- Holds a screwdriver's clamp on the front end of a sliding rail.
- Datum: x = 0 the back of the clamp's mounting wall; y up from the rail's middle; z = 0 the rail's outer side face, z outward.
- Rail: 20 high, 18 thick, its sawn end near x = -1, give or take its cut length. It has M4 threads at x = -8 and -51, and a 5 mm dowel at x = -29.5.
- Clamp: 12 mm spigot and four M6 screws on a 43 mm circle, centred at y = -21, z = -25.5, fitted from the front.
- A rubber buffer with an M4 stud sits on the wall's back at y = -2.5, z = -38.
- Small accessories need a few M3 threads.
- Loads at the clamp: 20 N m about the vertical, 170 N down.
- 150 a year.

The clamp faces forward and the rail offers its side, so the part is an angle. Sawing it from 6061 angle stock leaves only the faces, outline and holes to mill.

The wall is 58 high, 60 deep and 7 thick. The driver's torque bends it about the vertical, and is worst across an M6 hole: 20 N m / (52 x 7² / 6 mm³) = 47 MPa, against a yield of 240.

The other leg runs 62 mm back along the rail. It is cut away below toward the rear, where nothing bears on it. Two M4 cap screws, 43 apart, sit in counterbores. The torque pries at the leg with about 0.4 kN on the far screw.

One dowel hole between the screws sets the position along the rail, so the sawn end never has to touch. The spigot bore and M6 threads have countersunk mouths. Four M3 threads in the leg take accessories.

The part in CadQuery (millimetres):

```python
"""Tool bracket."""

import cadquery as cq

CLEAR = {3: 3.4, 4: 4.5, 5: 5.5, 6: 6.6, 8: 9.0}
CBORE = {3: (6, 3.5), 4: (8, 4.4), 5: (9.5, 5.4), 6: (11, 6.5), 8: (14, 9)}
LEAD_IN, PRESS = 0.5, 0.02  # chamfer on the spigot's bore; how much wider the dowel's hole is than the dowel
BRACKET_T, BRACKET_LEG, BRACKET_FACE = 7, 62, 60
BRACKET_TOP, BRACKET_BOTTOM = 8, -50
BRACKET_H = BRACKET_TOP - BRACKET_BOTTOM
BRACKET_HEEL, BRACKET_FOOT, BRACKET_CORNER = -8, -12, 4
BRACKET_SCREWS = (-8, -51)
BRACKET_DOWEL_X, BRACKET_DOWEL_D = sum(BRACKET_SCREWS) / 2, 5
ACCESSORY_HOLES = [(BRACKET_DOWEL_X - 6, -4), (BRACKET_DOWEL_X + 6, -4), (-6.5, -8.5), (-6.5, -44)]
TOOL_CENTRE = (BRACKET_TOP - BRACKET_H / 2, -25.5)  # y, z
TOOL_PILOT, TOOL_CIRCLE, TOOL_SINK = 12, 43, 7.5
BUMPER_AT = (-2.5, -38)  # y, z on the back of the tool face

BRACKET_OUTLINE = [(BRACKET_T, BRACKET_TOP), (-BRACKET_LEG, BRACKET_TOP), (-BRACKET_LEG, BRACKET_HEEL),
                   (BRACKET_FOOT, BRACKET_BOTTOM), (BRACKET_T, BRACKET_BOTTOM)]

face = cq.Workplane("XY", origin=(0, BRACKET_BOTTOM, BRACKET_T - BRACKET_FACE)).box(
    BRACKET_T, BRACKET_H, BRACKET_FACE, centered=False
)

bracket = (
    cq.Workplane("XY")
    .polyline(BRACKET_OUTLINE)
    .close()
    .extrude(BRACKET_T)
    .edges("|Z and (not >X)")
    .fillet(BRACKET_CORNER)
    .union(face)
)

bracket = (
    bracket.copyWorkplane(cq.Workplane("XY", origin=(0, 0, BRACKET_T)))
    .pushPoints([(x, 0) for x in BRACKET_SCREWS])
    .cboreHole(CLEAR[4], CBORE[4][0], CBORE[4][1])
    .pushPoints([(BRACKET_DOWEL_X, 0)])
    .hole(BRACKET_DOWEL_D + PRESS)
    .pushPoints(ACCESSORY_HOLES)
    .hole(3)  # M3
)

# tool face: pilot 12 H7, four M6
bracket = (
    bracket.copyWorkplane(cq.Workplane("YZ", origin=(BRACKET_T, *TOOL_CENTRE)))
    .pushPoints([(0, 0)])
    .cskHole(TOOL_PILOT, TOOL_PILOT + 2 * LEAD_IN, 90, depth=BRACKET_T)
    .polarArray(TOOL_CIRCLE / 2, 0, 360, 4)
    .cskHole(6, TOOL_SINK, 90, depth=BRACKET_T)
)

bracket = (
    bracket.copyWorkplane(cq.Workplane("YZ", origin=(BRACKET_T, 0, 0)))
    .pushPoints([BUMPER_AT])
    .hole(4, BRACKET_T)  # M4
)

result = bracket
```
